This plate closes a quadcopter's frame from above and carries its batteries. Datum: craft's centre, x sideways, nose at −y, mm.
- Arm clamps below, on the 45° diagonals at radii 90 and 136: M4 at ±22.5 across the arm.
- M3 posts: (±58,−184), (±109,±32), (±62,156), (±71,−88), (±71,−34), (±71,88), (±45,−176), (±45,−128). Those at x ±71 share 120 N on landing.
- M3 holder below: (±18,156).
- Canopy posts, 8 mm, at (±60,±125); their lowest 1.8 mm has flats 6 apart, facing ±y. They must not turn.
- Sockets, bodies 40×19, at (±30,139); M3 at ±24.5 in x.
- 10 mm grommet: (0,116).
- A cross-shaped circuit board below must lift out: x ±92, y −68 to 96, limbs 52 wide, inner corners filled out to a line from (53,26) to (26,53). Its plugs, 21 wide, slide out along the diagonals and come free at radius 80.
- Flight controller below, 44×70 about (0,−122): plugs on top need access.
- Canopy's inside at the plate's top face: x ±122, y −201 to 170, with its corners cut off through (±69,−201), (±93,−159), (±93,−154), (±105,−142), (±122,−80) at the nose and (±122,80), (±105,142), (±93,154), (±93,162), (±85,170) at the tail.
- 150 a year.

The openings decide this plate. The board has to come out with the arms in place, so the hatch follows its cross shape with 2 mm to spare at the limb ends. On the diagonals the hatch reaches radius 80.6, just past the plugs as they come free. A second opening, 60 × 78 mm, lies over the flight controller's plugs.

What remains beside the board hatch is a strip 24 mm wide on each side. Strong 7075-T6, 2 mm thick, suits such a cut-up sheet, and laser cutting makes all openings in one pass. The plate is anodised.

Each canopy post stands in a hole of 8.2 mm with two flats 6.2 mm apart. The flats stop the post turning when its screws are driven. As the post's tenon is 1.8 mm high, it stops short of the plate's far face, so a washer and screw there clamp the plate and not the tenon. The socket openings are 40.6 × 19.6 mm.

The outline tapers with the canopy. On the short slanting edges that start at (±101,±143), x + |y| is 244 mm, and on the canopy's inside 247.1 mm, which leaves a gap of 2.2 mm. With these four edges at 247 mm the gap would be less than 0.1 mm, and a plastic canopy varies by more than that.

The model, in CadQuery:

```python
"""Upper plate."""

from math import cos, radians, sin
import cadquery as cq

ARM_ANGLES = (225, 315, 45, 135)
CLEAR = {2: 2.4, 3: 3.4, 4: 4.5, 5: 5.5}
PLATE_T = 2
PLATE_SIDE = [(68, -195), (88, -156), (101, -143), (118, -84), (118, 84), (101, 143), (77, 167)]  # the 45 degree edges keep 2.2 mm from the canopy
PLATE_CORNER = 4
CLAMP_RS = (90, 136)
CLAMP_BOLT = 22.5
STANDOFF_SPOTS = [(58, -184), (109, -32), (109, 32), (62, 156)]
BOARD_HATCH, BOARD_HATCH_CORNER = [(44, -70), (65, -49), (65, -28), (94, -28), (94, 28), (65, 28), (65, 49), (44, 70), (28, 70), (28, 98)], 3
NOSE_HATCH, HATCH_CORNER = (60, 78, -127), 12
GROMMET_HOLE = 10
TAIL_GROMMET = (0, 116)
PANEL_SCREW_X = 60
PANEL_SCREW_Y = 125
CAP_POST_D = 8
TENON = (6, 1.8)
TENON_PLAY = 0.2
SPACER_SPOTS = [(71, -88), (71, -34), (71, 88)]
DECK_POSTS = [(45, -176), (45, -128)]
INLET = (40, 19, 10)
INLET_SPOT = (30, 139)
INLET_BOLT = 24.5
INLET_PLAY = 0.6
HOLDER_BOLT = (18, 156)


def both_sides(spots):
    return [(side * x, *rest) for x, *rest in spots for side in (1, -1)]


def corners(width, length, y=0):
    return both_sides([(width / 2, y - length / 2), (width / 2, y + length / 2)])


def along_arms(places):
    """Plan positions of (radius, side) on all four arms."""
    return [(r * cos(radians(a)) - s * sin(radians(a)), r * sin(radians(a)) + s * cos(radians(a))) for a in ARM_ANGLES for r, s in places]


def symmetric(side):
    return side + [(-x, y) for x, y in reversed(side)]


def rounded(points, radius):
    return cq.Workplane("XY").polyline(points).close().extrude(PLATE_T).edges("|Z").fillet(radius)


def rounded_rects(spots, width, length, radius):
    return cq.Workplane("XY").pushPoints(spots).rect(width, length).extrude(PLATE_T).edges("|Z").fillet(radius)


CLAMP_HOLES = along_arms([(r, s) for r in CLAMP_RS for s in (CLAMP_BOLT, -CLAMP_BOLT)])
CAP_POSTS = corners(2 * PANEL_SCREW_X, 2 * PANEL_SCREW_Y)
INLET_HOLES = both_sides([(INLET_SPOT[0] + s, INLET_SPOT[1]) for s in (INLET_BOLT, -INLET_BOLT)])
HOLDER_HOLES = both_sides([HOLDER_BOLT])

mortises = (
    cq.Workplane("XY")
    .pushPoints(CAP_POSTS)
    .circle((CAP_POST_D + TENON_PLAY) / 2)
    .extrude(PLATE_T)
    .intersect(
        cq.Workplane("XY")
        .pushPoints(CAP_POSTS)
        .rect(2 * CAP_POST_D, TENON[0] + TENON_PLAY)
        .extrude(PLATE_T)
    )
)

plate = (
    rounded(symmetric(PLATE_SIDE), PLATE_CORNER)
    .cut(rounded(symmetric(BOARD_HATCH), BOARD_HATCH_CORNER))
    .cut(rounded_rects([(0, NOSE_HATCH[2])], *NOSE_HATCH[:2], HATCH_CORNER))
    .cut(mortises)
    .cut(rounded_rects(both_sides([INLET_SPOT]), INLET[0] + INLET_PLAY, INLET[1] + INLET_PLAY, 1))
)
for spots, d in (
    (CLAMP_HOLES, CLEAR[4]),
    (both_sides(STANDOFF_SPOTS + SPACER_SPOTS + DECK_POSTS) + HOLDER_HOLES + INLET_HOLES, CLEAR[3]),
    ([TAIL_GROMMET], GROMMET_HOLE),
):
    plate = plate.cut(cq.Workplane("XY").pushPoints(spots).circle(d / 2).extrude(PLATE_T))

result = plate
```
